- Purpose: backs a 1.5 mm sheet housing along the line where a front door hangs.
- Datum: centre plane x = 0; e is the distance up the housing's slope from the door opening's upper edge; mm.
- Door: 0.4 kg, on two friction hinges of 0.8 N·m each. Their fixed leaves lie on the sheet's outside, with M4 screws at x ±57.5 and ±82.5, e 12. The screws reach 5.5 past the sheet.
- Ends: two uprights, x ±148.5 to ±158.5, have seats 6 behind the sheet's inside face, from e 0.5 to 19.5, tapped M3 at x ±152.5, e 10.5.
- The sheet must lie flat on the bar.
- Room: the housing's side walls are at x ±160, and a display begins at e 27.
- 300 a year, indoors, under a cover.

Sheet 1.5 mm thick gives an M4 thread only two turns, so the hinges need a solid strip behind it that takes their torque to the uprights. The seats leave 6 mm, and 6 mm 6061 plate fills it. The four M4 screws then have 5.5 mm of thread.

The strip is 314 mm long, just short of the housing's walls, and 19 mm wide, from e 1.5 to 20.5. That keeps it out of the door opening and off the display.

Each hinge twists its half of the bar with 0.8 N·m. For a 19 × 6 mm section the shear stress is about 800 × 6 / 1,095 = 4.4 MPa, so the width comes from the screws and not from strength.

The end screws are countersunk, since the sheet lies on them. The bar is laser-cut, then drilled and tapped in a jig.

The model, in build123d:

```python
"""Hinge bar. Backs the screen housing where the door hangs.

y runs down the housing's slope: e = 364.5 - y. The bar's back lies on z = 0, and the sheet lies on its countersunk face, z = 6.
"""

from build123d import *

UP = (0, 0, 1)
SIDES = (-1, 1)
HANGING = (Align.CENTER, Align.CENTER, Align.MAX)


def at(x, y, z, way=UP):
    """A place whose z axis points the given way: out of a hole, or toward a screw's head."""
    return Plane((x, y, z), z_dir=way).location


def spots(points, z=0, way=UP):
    return [at(x, y, z, way) for x, y in points]


def row(middle, pitch, count):
    return [middle + pitch * (k - (count - 1) / 2) for k in range(count)]


CLEAR = {2.5: 2.9, 3: 3.4, 4: 4.5, 5: 5.5}
SUNK = {3: (6.72, 1.86, 2), 4: (8.96, 2.48, 2.5)}
SKIN = 1.5  # covers: thickness and inside bend radius
BEND = 2 * SKIN
HALF = 160  # from the centre plane to the housing's side walls
DOOR_V = 365
HINGE_X = 70
HINGE_PITCH = 25
HINGE_HALVES = [[(x, v) for s in SIDES for x in row(s * HINGE_X, HINGE_PITCH, 2)] for v in row(DOOR_V, HINGE_PITCH, 2)]  # the fixed leaves' holes, and the moving ones'
FRAME_T = 6
HINGE_BAR_V = (344, 363)
HINGE_BAR_SCREWS = [(s * 152.5, 354) for s in SIDES]


def drill(places, d, depth):
    with Locations(*places):
        Cylinder(d / 2, depth, align=HANGING, mode=Mode.SUBTRACT)


def countersink(places, size, depth):
    head = SUNK[size][0]
    drill(places, CLEAR[size], depth)
    with Locations(*places):
        Cone(CLEAR[size] / 2, head / 2, (head - CLEAR[size]) / 2, align=HANGING, mode=Mode.SUBTRACT)


def outline(points, radius=0, plane=Plane.XY):
    """A sketch through the points; a third number is that corner's own radius."""
    with BuildSketch() as sketch:
        Polygon(*[p[:2] for p in points], align=None)
        for x, y, *own in points:
            if r := own[0] if own else radius:
                fillet(sketch.vertices().sort_by_distance((x, y, 0))[0], r)
    face = sketch.sketch.face()
    return plane * (face if face.normal_at().Z > 0 else -face)


def box(x0, x1, y0, y1, radius=0, plane=Plane.XY):
    return outline([(x0, y0), (x1, y0), (x1, y1), (x0, y1)], radius, plane)


with BuildPart() as bar:
    extrude(box(BEND - HALF, HALF - BEND, *HINGE_BAR_V, 1), FRAME_T)
    drill(spots(HINGE_HALVES[0], FRAME_T), 4, FRAME_T)
    countersink(spots(HINGE_BAR_SCREWS, FRAME_T), 3, FRAME_T)

result = bar.part
```
